- Mount for a small corner lamp inside the front cover of a mobile robot; 80 a year.
- The cover is 4 mm ABS, painted outside. No screw may show except the lens's own.
- Datum: the axis of that lens screw, on the cover's inner face. The screw is a 2.9 x 16 tapping screw that comes in through 2 mm of lens and the cover.
- The circuit board stands parallel to the cover, with its LEDs toward it, 12 to 20 mm behind. It is held from behind by two 2.9 x 9.5 tapping screws, 14 mm above and below the datum. It is 1.6 thick.
- The lamp's window begins 13 mm to one side and must stay clear.
- Load: board and lead, under 50 g, with driving shocks.

One small block can hold both the board and the lens. I make it of ABS, like the cover, so that it can be glued to the inside with a solvent cement and leaves no mark on the paint. At 80 a year it is sawn from bar and drilled; a mould would never pay.

It is 42 high and 14 wide. Half the width is 7, which leaves 6 mm to the window. The depth of 16 sets the board in the middle of its allowed range.

Three 2.3 mm holes, 14 apart, go right through, so all are drilled from one side. The middle one takes the lens screw from the front, which bites 10 mm deep and ends inside the block. The outer two take the board's screws from behind, with about 8 mm of bite.

CAD program (CadQuery, mm):

```python
"""Lamp block. X points up and Z toward the cover; the origin lies on the lens screw's axis, on the board's side, 16 mm behind the cover's inner face."""

import cadquery as cq

LAMP_BLOCK = (16, 14, 42)
LAMP_HOLES = 28

depth, w, h = LAMP_BLOCK
result = (
    cq.Workplane("XY")
    .rect(h, w)
    .extrude(depth)
    .edges("|Z")
    .fillet(2)
    .faces("<Z")
    .workplane(origin=(0, 0, 0))
    .pushPoints([(x, 0) for x in (-LAMP_HOLES / 2, 0, LAMP_HOLES / 2)])
    .hole(2.3)
)
```
